Needed: a holder for a rotary potentiometer, shaft down, over the joint of a small robot. The datum is the joint axis at the top of the deck, with x toward the rear.

- Potentiometer: M7 bush 5 mm long, shaft reaching 15 mm below the mounting face. A locating tab has its inner face 6.55 mm from the shaft's centre and hangs 2.5 mm below the mounting face.
- The shaft enters a coupler whose top is at z = 15 mm, by at least 4.5 mm. Its tip must stay above z = 9.3 mm.
- Shaft and joint must line up without side load, although the deck's holes are not exact.
- Deck: M3 screw with a 5.9 mm washer at x = 24.5 mm, M2 at x = 32 mm.
- Within 7 mm of the centre line, a plate turning with the joint reaches x = 16.5 mm at z = 7 to 8.5 mm.
- A fuse, 12 × 8 × 3 mm, is tied to the bracket.
- Thirty a year, indoors; only the sensor's friction loads it.

A strip of 1 mm 5052-H32, laser-cut and bent twice into a Z, reaches over the moving plate from behind. The load is small, so one web is enough.

The mounting face is at 25 mm. That puts the shaft's tip at 10 mm, with 5 mm in the coupler and 0.7 mm above the limit below it. The web's front face is at x = 18.5 mm, 2 mm clear of the sweeping plate. Further back, its bend would soon foul the M3 washer.

The strip is 13 mm wide, so the potentiometer's tab lies 0.05 mm from its edge and stops the body turning. The fuse fits flat on the web within this width. The bush hole is 7.2 mm.

In the foot, the holes are 4 mm for M3 and 3 mm for M2. Each leaves 0.5 mm of float round its screw. The shaft finds its own centre in the coupler, and only then are the screws tightened.

The model, in build123d:

```python
"""Sensor bracket. A Z of strip, about the joint's axis at the top of the servo deck."""

from build123d import *

sheet, bend_r = 1.0, 1.0  # the strip's thickness and inside bend radius
bracket_w, bracket_h, bracket_web_x, bracket_nose, bracket_bore = 13, 25, 18.5, 8, 7.2
bracket_foot, bracket_screw_x, bracket_float = 17, 32, 0.5  # it floats on its two screws until the potentiometer's shaft has centred it
servo_holes = (-10.5, 24.5)
up = (Align.CENTER, Align.CENTER, Align.MIN)
down = (Align.CENTER, Align.CENTER, Align.MAX)
bracket_foot_holes = [(servo_holes[1], 3 + 2 * bracket_float), (bracket_screw_x, 2 + 2 * bracket_float)]  # the servo's rear M3, and an M2

front, back, toe = bracket_web_x, bracket_web_x + sheet, bracket_web_x + bracket_foot
with BuildPart() as bracket:
    with BuildSketch(Plane.XZ) as profile:
        Polygon((front, 0), (toe, 0), (toe, sheet), (back, sheet), (back, bracket_h), (-bracket_nose, bracket_h),
                (-bracket_nose, bracket_h - sheet), (front, bracket_h - sheet), align=None)
        for corner, r in (((back, sheet), bend_r), ((front, bracket_h - sheet), bend_r), ((front, 0), bend_r + sheet), ((back, bracket_h), bend_r + sheet)):
            fillet(profile.vertices().sort_by_distance(corner)[0], r)
    extrude(amount=bracket_w / 2, both=True)
    with Locations((0, 0, bracket_h)):
        Cylinder(bracket_bore / 2, sheet, align=down, mode=Mode.SUBTRACT)  # M7 potentiometer bush
    for x, d in bracket_foot_holes:
        with Locations((x, 0, 0)):
            Cylinder(d / 2, sheet, align=up, mode=Mode.SUBTRACT)

result = bracket.part
```
